A stretchy knit forearm sleeve carries a snap-on pad over a large window. The knit alone would let the window gape and the snaps wander. Design the piece that stops this, on the skin side.

- The sleeve is 185 mm long on the back, with ends slanted back by 22 degrees (wrist) and 8 degrees (elbow). Its knit is 0.4 mm thick. The outer face of its back is an arc of 34 mm radius to 30 degrees each side, then a 12 mm flat band. Places along the sleeve are measured from the wrist edge at the middle of the back.
- Window: 141 x 34 mm seen from straight above the back, 4 mm corners, centred 85 mm from the wrist edge.
- Snap pins of 2 mm pass through at 16, 58, 110 and 161 mm from the wrist edge, on both sides, 6 mm out along the bands.
- The rest of the sleeve must still stretch round the arm.
- It lies on skin. 20 a year.

The job is to hold distances, so the cloth must not stretch: firm woven polyester, 0.4 mm thick, with its warp along the arm, where the snaps are up to 145 mm apart. Thin cloth also keeps the edge mild on the skin.

It covers the whole length of the back and both 12 mm bands, and ends there. That puts every snap's pin 6 mm inside its edge, while the flanks and underside of the sleeve stay free to stretch.

The window repeats the sleeve's, 141 x 34 mm with 4 mm corners, so one line of stitching round it joins the two and firms up the edge. The eight holes are 2.2 mm for the 2 mm pins. Its ends follow the sleeve's slants. The piece bends in one direction only, so it is laser cut flat and simply laid in. In the flat the window is 35.7 mm wide, since the 34 mm is measured straight across the curve.

CAD program (CadQuery, mm):

```python
"""Liner, as worn: x runs from the wrist edge to the elbow, z stands out of the back of the arm.
The origin lies on the sleeve's outer face, at the wrist edge in the middle of the back."""

from math import cos, radians, sin, tan
import cadquery as cq

CLOTH = 0.4
SLEEVE_LENGTH = 185
ARM_ENDS = (-5, SLEEVE_LENGTH + 5)  # the arm's form runs on past both edges
WRIST_SLANT, ELBOW_SLANT = 22, 8  # both ends are cut back toward the underside
BACK_R, BACK_ANGLE = 34, 30  # the arc that the pad lies on
BAND = 12  # the flat strip under each row of snaps
PAD_MIDDLE = 85
WINDOW_LENGTH, WINDOW_WIDTH, WINDOW_CORNER = 141, 34, 4  # the same as in the sleeve, seen from above
SNAP_X = (16, 58, 110, 161)
SNAP_RUN = 6  # from the end of the arc, along the band
PIN_HOLE = 2.2
SIDES = (1, -1)


def in_section(side, run, lift):
    """A place on a snap band, in a section across the arm."""
    angle = radians(BACK_ANGLE)
    r = BACK_R + lift
    return side * (r * sin(angle) + run * cos(angle)), r * cos(angle) - run * sin(angle) - BACK_R


def between(start=(0, WRIST_SLANT), end=(SLEEVE_LENGTH, -ELBOW_SLANT)):
    """The room between two slanted cuts, each given by its x on the back of the arm and its slant; the sleeve's ends, if left out."""
    top, bottom = 20, -100
    corner = lambda cut, z: (cut[0] - z * tan(radians(cut[1])), z)
    return (
        cq.Workplane("XZ")
        .polyline([corner(start, top), corner(start, bottom), corner(end, bottom), corner(end, top)])
        .close()
        .extrude(80, both=True)
    )


def layer(low, high, run=20, ends=ARM_ENDS):
    """A layer over the back of the arm, from low to high above the sleeve, that reaches run along both bands."""
    return (
        cq.Workplane("YZ", origin=(ends[0], 0, 0))
        .moveTo(*in_section(1, run, low))
        .lineTo(*in_section(1, 0, low))
        .threePointArc((0, low), in_section(-1, 0, low))
        .lineTo(*in_section(-1, run, low))
        .lineTo(*in_section(-1, run, high))
        .lineTo(*in_section(-1, 0, high))
        .threePointArc((0, high), in_section(1, 0, high))
        .lineTo(*in_section(1, run, high))
        .close()
        .extrude(ends[1] - ends[0])
    )


def window():
    """The window, drawn right through the back of the sleeve."""
    return (
        cq.Workplane("XY")
        .box(WINDOW_LENGTH, WINDOW_WIDTH, 44)
        .edges("|Z")
        .fillet(WINDOW_CORNER)
        .translate((PAD_MIDDLE, 0, 0))
    )


def pins(side):
    """The pins of one row of snaps, square to their band."""
    angle = radians(BACK_ANGLE)
    band = cq.Plane(
        origin=(0, *in_section(side, SNAP_RUN, 0)),
        xDir=(1, 0, 0),
        normal=(0, side * sin(angle), cos(angle)),
    )
    return (
        cq.Workplane(band)
        .pushPoints([(x, 0) for x in SNAP_X])
        .circle(PIN_HOLE / 2)
        .extrude(2, both=True)
    )


liner = layer(-2 * CLOTH, -CLOTH, BAND).intersect(between()).cut(window())
for side in SIDES:
    liner = liner.cut(pins(side))

result = liner
```
